A snow blade hangs on two upright steel ears in front of a robot's nose. This part holds the ears apart and ties them to the nose. Measure x from the middle and s down the sloping nose from its upper edge, in mm.

- Ears: inner faces at x ±70, available from s −61 to 118, permanently joined to this part.
- Two M10 bolts to the nose at x ±48, s 72. They pass through a steel plate, 138.5 wide, that lies flat against this part's back from s 52 down.
- Two steel bosses, 20 across, permanently joined to its back at x ±54, s 25; they are bolted from inside the nose.
- Each ear is pulled forward with 1,640 N at s −44 and pushed back with 2,600 N at s 96, where its foot rests on the nose.
- Salt slush and blows from kerbs, −30 to +40 °C.
- Two a year.

Ears and bosses are joined for good, so I weld them, and the web has to be a steel that welds well and stands salt. Stainless 304 needs no paint that the blade would knock off. Salt slush still stains it and can pit it, above all at the welds, so these are pickled and the bracket is rinsed after work.

A flat laser-cut plate is enough. It is 140 mm wide, so the ears lie against its edges and the plate itself sets their spacing for welding. It runs from s −58 to 88, which gives each ear a 146 mm seam and supports it behind the upper pin, where the pull is. The full seam is on the front. On the back the fillets must stop at s 50, because the plate there leaves only 0.75 mm beside each ear.

The thickness is 6.35 mm. The bosses' centres lie only 16 mm in from the ears, so the pull bends the plate over a short lever. The two bolt holes are 11 mm, to forgive some welding distortion. Two further 12 mm holes sit at s −22.

The part in CadQuery (millimetres):

```python
"""Bracket web. y runs up the slope from the nose's upper edge, so y = -s of the brief; the back lies at z = 0."""

import cadquery as cq

T6 = 6.35
CLEAR = {3: 3.4, 4: 4.5, 5: 5.5, 6: 6.6, 8: 9, 10: 11}  # clearance holes
SIDES = {"left": 1, "right": -1}
BRACKET_W = 140
BRACKET_BOLT_X = 48
BRACKET_BOLT_S = (72, 173)
WEB_S = (-58, 88)
WEB_HOLE_S = -22
WEB_HOLE_D = 12
WEB_T = T6
BRACKET_BOLTS = [(s * BRACKET_BOLT_X, -down) for down in BRACKET_BOLT_S for s in SIDES.values()]


def pair(at):
    return [(s * at[0], at[1]) for s in SIDES.values()]


def bracket_plate(span, width, t, *patterns):
    plate = (
        cq.Workplane("XY")
        .pushPoints([(0, -sum(span) / 2)])
        .rect(width, span[1] - span[0])
        .extrude(t)
        .edges("|Z")
        .fillet(1)
    )
    for points, d in patterns:
        plate = plate.pushPoints(points).circle(d / 2).cutBlind(t)
    return plate


result = bracket_plate(WEB_S, BRACKET_W, WEB_T, (BRACKET_BOLTS[:2], CLEAR[10]), (pair((BRACKET_BOLT_X, -WEB_HOLE_S)), WEB_HOLE_D))
```
